When a child holds a walking toy's leg, its gear train has to slip rather than stall the motor. This part is the fixed half of that clutch and also the pinion of the last stage. Positions run along the shaft from its shoulder.

- Shaft: 2 mm steel journal, knurled, beyond a 2.6 mm shoulder at 0.
- Sliding wheel: nylon, 15.7 mm over its tips, on the shoulder's other side. Its face at 0 can be shaped to match. A spring presses it on with 5.3 N, rising 1.6 N per mm of lift.
- Output wheel: nylon, 30 teeth, module 0.5, 20°, shift −0.3, from 2.8 to 7.3 mm, centres 10 mm, ratio 3 to 1.
- Housing face at 8.1 mm.
- Carries 19 mN m without slipping; slips below 60 mN m, in both directions.
- Friction 0.1 to 0.2, greased.
- 300,000 a year.

The slip torque decides the face. Six dogs, 0.6 mm high with 35° flanks on both sides, stand between radii of 3.3 and 5.7 mm. On their crests the spring gives 6.3 N, so the dogs alone slip at 6.3 × 4.5 × tan(35° + 6° to 11°), about 24 to 30 mN m. Friction in the sliding wheel's teeth and bore raises that to an estimated 41 at most, which is still below 60.

The dogs stand on a plate 12 mm across and 1.5 mm thick. Behind it are 10 teeth with a shift of +0.3, 6.3 mm long, so they cover the output wheel fully. At 41 mN m they carry 16 N, about 27 MPa, which acetal bears; it also slides well on nylon.

Teeth, plate and dogs are one moulding. The 1.94 mm bore is pressed over the knurl up to the shoulder, which sets the dogs' position against the spring.

The model, in FreeCAD:

```python
"""Clutch pinion. The shaft's shoulder is at z = -6.8, and positions from it run toward -z; the dogs point to +z."""

import FreeCAD as App
import Part
from FreeCAD import Vector
from math import acos, cos, pi, radians, sin, tan, tau

GRIP = 0.06
MODULE = 0.5
PINION_TEETH = 10
SHIFT = 0.3
PINION_BACKLASH = 0.02
AXLE_D = 2
CLUTCH_PLATE = (-8.3, -6.8)
PINION3 = (-14.6, -8.3)
CLUTCH_R = 6
DOGS, DOG_SPAN, DOG_H, DOG_RAMP = 6, (3.3, 5.7), 0.6, 35


def bore(d, mouth, end, lead=0.3):
    """A hole along z, d across at its end, with a lead-in at its mouth."""
    hole = Part.makeCylinder(d / 2, mouth - end, Vector(0, 0, end))
    return hole.fuse(Part.makeCone(d / 2, d / 2 + lead, lead, Vector(0, 0, mouth - lead)))


def polar(radius, angle):
    return Vector(radius * cos(angle), radius * sin(angle), 0)


def gear_face(teeth, shift, backlash, first):
    """Involute teeth of 20 degrees; the first stands so many pitches from x."""
    pitch_r, involute = MODULE * teeth / 2, lambda a: tan(a) - a
    base_r, root_r, tip_r = pitch_r * cos(radians(20)), pitch_r + MODULE * (shift - 1.25), pitch_r + MODULE * (shift + 1)
    thick = MODULE * (pi / 2 + 2 * shift * tan(radians(20))) - backlash
    half = lambda r: thick / 2 / pitch_r + involute(radians(20)) - involute(acos(base_r / max(r, base_r)))
    mid_r = (base_r + tip_r) / 2
    edges = []
    for k in range(teeth):
        middle = tau * (k + first) / teeth
        flank = lambda r, side, middle=middle: polar(r, middle + side * half(r))
        edges += [
            Part.LineSegment(flank(root_r, -1), flank(base_r, -1)).toShape(),
            Part.Arc(flank(base_r, -1), flank(mid_r, -1), flank(tip_r, -1)).toShape(),
            Part.LineSegment(flank(tip_r, -1), flank(tip_r, 1)).toShape(),
            Part.Arc(flank(tip_r, 1), flank(mid_r, 1), flank(base_r, 1)).toShape(),
            Part.LineSegment(flank(base_r, 1), flank(root_r, 1)).toShape(),
            Part.LineSegment(flank(root_r, 1), flank(root_r, -1, middle + tau / teeth)).toShape(),
        ]
    return Part.Face(Part.Wire(edges))


def pinion(span):
    face = gear_face(PINION_TEETH, SHIFT, PINION_BACKLASH, 0).translated(Vector(0, 0, span[0]))
    return face.extrude(Vector(0, 0, span[1] - span[0]))


def dogs():
    """The clutch's ridges."""
    crest, high, z = 0.3, DOG_H, CLUTCH_PLATE[1]
    foot = crest + high / tan(radians(DOG_RAMP))
    profile = [(-foot, z), (foot, z), (crest, z + high), (-crest, z + high), (-foot, z)]
    wire = Part.makePolygon([Vector(DOG_SPAN[0], y, h) for y, h in profile])
    dog = Part.Face(wire).extrude(Vector(DOG_SPAN[1] - DOG_SPAN[0], 0, 0))
    return [dog.rotated(Vector(0, 0, 0), Vector(0, 0, 1), 360 * k / DOGS) for k in range(DOGS)]


plate = Part.makeCylinder(CLUTCH_R, CLUTCH_PLATE[1] - CLUTCH_PLATE[0], Vector(0, 0, CLUTCH_PLATE[0]))
part = plate.multiFuse([pinion(PINION3), *dogs()]).removeSplitter()
part = part.cut(bore(AXLE_D - GRIP, CLUTCH_PLATE[1], PINION3[0], 0.1))

result = part.removeSplitter()
Part.show(result)
```
